- Holds one end of a pool robot's handle at four places along a slot, until a thumb presses it down.
- Datum: the slot's centre, x along it, z up; depth runs inward from the side plate's inner face.
- The handle's stud has a head 16 mm across, to be held at x ±22 and ±43.2. Being skewed, the head lies 1 to 6 mm deep at the inner places and 4 to 10 mm at the outer.
- Guide ribs: 120.6 mm apart, z -18 to 14. Upper stops: z 21, at x ±40.
- Room: 11 mm deep.
- Thumb notch: 32.6 mm wide, floor at z 22, in a ridge that rises to z 47.
- Spring: 6 mm across, standing on a ledge at z -31, 4.7 mm deep. It gives 3 N at 17 mm long and 8 N at 10 mm.
- Pool water, grit and sun.
- 16,000 a year.

It slides in plastic guides, wet and gritty, so I mould it in acetal, which needs no grease.

The body is a 3 mm frame, 120 mm wide, leaving 0.3 mm at each guide. Its lower bar has four round seats, 17 mm across for the 16 mm head. The bar's edge lies 1.5 mm below the stud's centre, so the head can drop in. Pressing the latch 7 mm, until the button meets the notch's floor, brings that edge 0.5 mm below the head, and the stud slides free.

Rims round the seats reach about 10 mm deep to catch the skewed heads. The button is 32 mm wide, follows the ridge and is hollowed to 2.2 mm walls. Two small prongs keep the spring in place. The gate sits on one of them, where no vestige can rub.

The low edge has a price: a hard sideways pull cams the latch down, and friction has to help the 3 N spring.

CAD program (CadQuery, mm):

```python
"""Latch. A frame behind the slot: its lower bar has the round seats for the head of the handle's stud, and the button presses it down.

Here x runs along the slot, y up and z outward: the slot's centre is at x = 0, y = 215, and the side plate's inner face at z = 194.2.
"""

import math
import cadquery as cq

PLATE_T = 2.8
PLATE_Y = 184
POCKET_Y = 197
PIVOT_Z = 215
STUD_HEAD_D = 16
SEATS = (43.2, 22)
SEAT_DROP = 1.5
LATCH_Y = 190.9
BUTTON_W = 32
LATCH_Z = 201
BOTH = (1, -1)


def tan(degrees):
    return math.tan(math.radians(degrees))


def pin(x, y, d, root, tip, draft=0.6):
    """A round boss or core pin along z, d across at its root and narrowing toward its tip."""
    length = abs(tip - root)
    cone = cq.Solid.makeCone(d / 2, d / 2 - length * tan(draft), length, cq.Vector(x, y, root), cq.Vector(0, 0, tip - root))
    return cq.Workplane(obj=cone)


def slab(x, y, length, width, root, tip, draft=0.6):
    """A rib, pad or pocket along z, narrowing from root to tip."""
    narrowing = 2 * abs(tip - root) * tan(draft)
    return (
        cq.Workplane("XY", origin=(x, y, root))
        .rect(length, width)
        .workplane(offset=tip - root)
        .rect(length - narrowing, width - narrowing)
        .loft(ruled=True)
    )


def button(inset=0):
    """The latch's button, which follows the ridge of the side plate."""
    corners = [
        (244 + inset, PLATE_Y - inset),
        (262.6 - inset, PLATE_Y - inset),
        (260 - inset, 197.4 - inset),
        (244.4 + inset, 197.4 - inset),
    ]
    wedge = (
        cq.Workplane("YZ")
        .polyline(corners)
        .close()
        .extrude(BUTTON_W / 2 + 2, both=True)
        .faces(">Z")
        .edges(">Y")
        .fillet(11 - inset)
    )
    return wedge.intersect(slab(0, 253, BUTTON_W - 2 * inset, 40, PLATE_Y - inset, 200))


face, seat, bar = POCKET_Y - PLATE_T - 0.3, STUD_HEAD_D + 0.8, PIVOT_Z - SEAT_DROP
seats = [(side * x, PIVOT_Z) for x in SEATS for side in BOTH]

# frame
latch = (
    cq.Workplane("XY", origin=(0, 0, LATCH_Y))
    .polyline([(60, LATCH_Z), (60, 236), (14, 236), (14, 246), (-14, 246), (-14, 236), (-60, 236), (-60, LATCH_Z)])
    .close()
    .extrude(face - LATCH_Y)
    .edges("|Z and (>X or <X)")
    .fillet(3)
)

# the seats reach in to the head of a skewed stud
for x, y in seats:
    latch = latch.union(pin(x, y, seat + 5.2, LATCH_Y, PLATE_Y + 0.2))

window = (
    cq.Workplane("XY", origin=(0, bar + 8.6, LATCH_Y))
    .rect(2 * SEATS[0] + seat + 0.4, 17)
    .extrude(face - LATCH_Y)
    .edges("|Z")
    .fillet(1)
)
latch = latch.cut(slab(0, bar + 8.6, 2 * SEATS[0] + seat + 6, 17.2, PLATE_Y, LATCH_Y)).cut(window)
for x, y in seats:
    latch = latch.cut(pin(x, y, seat + 0.2, PLATE_Y, face))

for side in BOTH:
    latch = latch.union(slab(side * 58.5, 218.5, 2.4, 28, LATCH_Y + 1, PLATE_Y))
latch = latch.union(slab(0, LATCH_Z + 1.2, 22, 2.4, LATCH_Y, PLATE_Y))
latch = latch.union(slab(0, 234.7, 108, 2.4, LATCH_Y, PLATE_Y))

# spring seat
for side in BOTH:
    latch = latch.union(slab(side * 4.2, LATCH_Z, 2, 4, face, PLATE_Y + 1))

latch = latch.union(button())
latch = latch.cut(button(2.2)).cut(slab(0, 245, BUTTON_W - 4.6, 5, PLATE_Y - 1, LATCH_Y, 0))

result = latch
```
